We need 120 a year of the moving jaw for a punch press's sheet clamp, which grips steel up to 6.35 mm thick with 3 kN while the sheet is jerked along two axes, in oil mist and metal dust. It turns on a 10 mm pin in a slot 36.2 mm wide; from that pin, a wedge pushes forward on a 24 mm roller, 15 mm wide on an 8 mm pin, 37 mm behind and 83 mm above, and the sheet lies on a lip 10.5 mm below, to be gripped 182.5 mm ahead. The jaw reaches forward between ribs 57 mm apart, over a floor 9 mm below the pin on which an opening spring, 8 mm thick and 13 mm long, stands 27 mm ahead, and from 61 mm ahead it must pass under a disc 7 mm above the pin, even on the thickest sheet.

The jaw has to be strong yet thin enough to pass under the disc. It is a bell crank: an upright arm with the roller, and a long finger, 54 mm wide, that tapers toward the grip. On a 6.35 mm sheet the finger stays about 0.9 mm under the disc.

The finger is most stressed where it is 13 mm thick, 145 mm behind the grip: 6 x 3000 x 145 / (54 x 13²) = 286 MPa. Milled 42CrMo4 bears that, and nitriding makes the teeth hard with little distortion.

Grooves at 3 mm pitch, cut both ways, leave three rows of pyramids, which hold the sheet along both axes. Ahead of them the nose slopes up at 45° to lead the sheet in.

Further back the jaw narrows to 36 mm for its slot, and a hump covers the spring's pocket. The roller stands 2 mm proud of the arm, so the wedge touches nothing else.

CAD program (build123d, mm):

```python
"""Upper jaw. Its pin lies along y at x = -120, z = 985; ahead is -x, up is +z."""

from build123d import *

UP = (0, 0, 1)
RIGHT = (1, 0, 0)
FAR = (0, 1, 0)
SIDES = (-1, 1)
RUN = 0.05
ROOT_R = 0.5
PASS_Z = 970
JAW_Z = PASS_Z + 2
JAW_T = 4
JAW_LIP = 2.5
JAW_W = 54
JAW_TIP = -314
JAW_PIVOT = (-120, 985)
JAW_GRIP_X, JAW_TOOTH, JAW_PITCH, JAW_ROWS = -302.5, 1.4, 3, 3  # pyramid teeth
CLAMP_L = 135
CLAMP_W = 90
CLAMP_Z = (JAW_Z + JAW_T, 1110)


def row(count, pitch, middle=0):
    return [middle + pitch * (k - (count - 1) / 2) for k in range(count)]


def about(middle, size):
    return middle - size / 2, middle + size / 2


ADD = Mode.ADD
CUT = Mode.SUBTRACT
WAYS = {"X": RIGHT, "Y": FAR, "Z": UP}


def section_plane(axis, at):
    """Sections along X are drawn in (y, z), along Y in (x, z), along Z in (x, y)."""
    return {"X": Plane.YZ.offset(at), "Y": Plane.XZ.offset(-at), "Z": Plane.XY.offset(at)}[axis]


def outline(points, plane=Plane.XY):
    """A polygon; a third number rounds that corner, or chamfers it if it is negative."""
    with BuildSketch(plane) as s:
        Polygon(*[q[:2] for q in points], align=None)
        for u, v, r in (q for q in points if len(q) == 3 and q[2]):
            (fillet if r > 0 else chamfer)(s.vertices().sort_by_distance((u, v, 0))[0], abs(r))
    return s.sketch


def rectangle(u, v, r=0):
    return [(u[0], v[0], r), (u[1], v[0], r), (u[1], v[1], r), (u[0], v[1], r)]


def prism(points, axis, span, mode=ADD):
    extrude(outline(points, section_plane(axis, min(span))), abs(span[1] - span[0]), dir=WAYS[axis], mode=mode)


def rod(d, axis, span, *centres, mode=ADD):
    """Round bosses or bores along an axis."""
    with BuildSketch(section_plane(axis, min(span))) as s:
        with Locations(*(centres or [(0, 0)])):
            Circle(d / 2)
    extrude(s.sketch, abs(span[1] - span[0]), dir=WAYS[axis], mode=mode)


JAW_HUB = 36
JAW_PIN = (10, 55)
JAW_SPRING_X = -147
JAW_SPRING_SEAT = (9, 13)
ROLLER = (8, 24, 15)
ROLLER_AT = (-83, 1068)
ARM_R = 10
JAW_STEP_X = JAW_TIP + 18
JAW_GRIP_Z = JAW_Z + JAW_LIP
JAW_HUB_R = 2
JAW_BITE_Z, JAW_GROOVES = JAW_GRIP_Z + 0.1, (row(JAW_ROWS - 1, JAW_PITCH, JAW_GRIP_X), row(JAW_W // JAW_PITCH + 1, JAW_PITCH))  # across the jaw, and along it
JAW_BACK = ((-93, 1056, 20), (-132, 1010, 20), (-137, 996, 7), (-150, 996, 7), (-157, 990, 7), (JAW_STEP_X, 984.5))  # on a sheet of 6.35 it passes under the upper disc
ROLLER_FLOOR = ROLLER_AT[1] - ROLLER[1] / 2 - 2


def vee(u):
    return [(u - JAW_TOOTH, JAW_BITE_Z), (u + JAW_TOOTH, JAW_BITE_Z), (u, JAW_BITE_Z + JAW_TOOTH)]


def make_jaw_blank():  # the front of its gripping pad slopes up as a lead-in
    (front, rear), under, nose = about(JAW_GRIP_X, JAW_ROWS * JAW_PITCH - 2 * JAW_TOOTH), CLAMP_Z[0] + 1, JAW_TIP + 2
    (chest, back), top = about(ROLLER_AT[0], 2 * ARM_R), ROLLER_AT[1] + ARM_R
    with BuildPart(mode=Mode.PRIVATE) as p:
        prism([(front, JAW_BITE_Z), (rear, JAW_BITE_Z), (rear + under - JAW_BITE_Z, under, 7), (JAW_PIVOT[0] + 20, under, 12), (back, 1030, 20), (back, top, ARM_R - 1), (chest, top, ARM_R - 1), *JAW_BACK,
               (nose, JAW_BITE_Z + front - nose, 1)], "Y", about(0, JAW_W))
        for s in SIDES:
            prism(rectangle((-CLAMP_L - 4, 0), (s * JAW_HUB / 2, s * JAW_W), JAW_HUB_R), "Z", CLAMP_Z, CUT)
        prism(rectangle(about(0, ROLLER[2] + 0.2), (ROLLER_FLOOR, top + 1), ROOT_R), "X", (-CLAMP_L, 0), CUT)
        rod(JAW_PIN[0] + RUN, "Y", about(0, JAW_HUB), JAW_PIVOT, mode=CUT)
        rod(ROLLER[0], "Y", about(0, JAW_HUB), ROLLER_AT, mode=CUT)
        rod(JAW_SPRING_SEAT[0], "Z", (CLAMP_Z[0], CLAMP_Z[0] + JAW_SPRING_SEAT[1]), (JAW_SPRING_X, 0), mode=CUT)
        fillet(p.edges(Select.LAST).sort_by(Axis.Z)[-1], ROOT_R)
    return p.part


with BuildPart() as p:
    add(make_jaw_blank())
    for x in JAW_GROOVES[0]:
        prism(vee(x), "Y", about(0, CLAMP_W), CUT)
    for y in JAW_GROOVES[1]:
        prism(vee(y), "X", (JAW_TIP, JAW_STEP_X), CUT)

result = p.part
```
